Behind the base of a laser head's aiming stage hangs the pitch adjuster. This part carries it. Measure from the lift screw's axis, and up from the base's top face.

- Base: 44 mm wide, ending in a rounded point 32 mm ahead of the axis. Two M4 screws come up through it 50.5 mm ahead, 10 mm either side of centre, and reach 6.5 mm above it.
- Nut: its 11.96 mm shank is turned by hand on the axis. The underside of its 14 mm collar runs at 5.5 mm. A greased O-ring in the shank, at 3 mm, brakes it.
- Knob: on the nut. Its 16 mm hub turns 0.2 mm below the base's top face, its 40 mm rim 1 mm below.
- Block: 44 mm wide, standing at 7.5 mm. Two M2.5 screws come down through it 4 mm behind the axis, 18.5 mm either side, and reach 5.6 mm below it.
- Load: the collar presses down with 74 N while the block pulls up with 24 N.
- Workshop dust; 200 a year.

The plate is a short cantilever with a bearing at its free end. It is milled from 6061 plate, so bore, seat and screw holes come out square to each other, and then anodised.

The heights asked for make it 7.5 mm thick. Where it leaves the base the net load bends it with (74 - 24) x 32 / (44 x 7.5² / 6) = 3.9 MPa, so it needs no ribs.

The 12 mm bore gives the nut 0.04 mm of play. A recess 14.5 mm wide and 2 mm deep sets the collar at its height, where it bears with 74 / 41 mm² = 1.8 MPa. The 5.5 mm of bore below the recess covers the O-ring completely.

All four screw holes are tapped right through, which gives the M4 screws 6.5 mm of thread and the M2.5 screws 5.6 mm. The underside is flat, because the knob's hub passes only 0.2 mm below and its rim 1 mm. The front edge is bevelled.

The model, in CadQuery:

```python
"""Tail plate."""

from math import radians, tan
import cadquery as cq

CORNER = 1
BASE_W = 44
BACK = -9.5
PLATE_FRONT, PLATE_H, PLATE_BEVEL, PLATE_LAND = 63, 7.5, 30, 0.5
PLATE_SCREWS = [(50.5, -10), (50.5, 10)]
BLOCK_SCREWS = [(-4, -18.5), (-4, 18.5)]
NUT_D = 12
COLLAR_D = 14
COLLAR_SINK = 2

setback = (PLATE_H - PLATE_LAND) * tan(radians(PLATE_BEVEL))

result = (
    cq.Workplane("XZ")
    .polyline([
        (BACK, 0),
        (PLATE_FRONT, 0),
        (PLATE_FRONT, PLATE_LAND),
        (PLATE_FRONT - setback, PLATE_H),
        (BACK, PLATE_H),
    ])
    .close()
    .extrude(BASE_W / 2, both=True)
    .edges("|Z and <X")
    .fillet(CORNER)
    .faces(">Z")
    .workplane(origin=(0, 0, PLATE_H))
    .cboreHole(NUT_D, COLLAR_D + 0.5, COLLAR_SINK)
    .pushPoints(PLATE_SCREWS)
    .hole(4)
    .pushPoints(BLOCK_SCREWS)
    .hole(2.5)
)
```
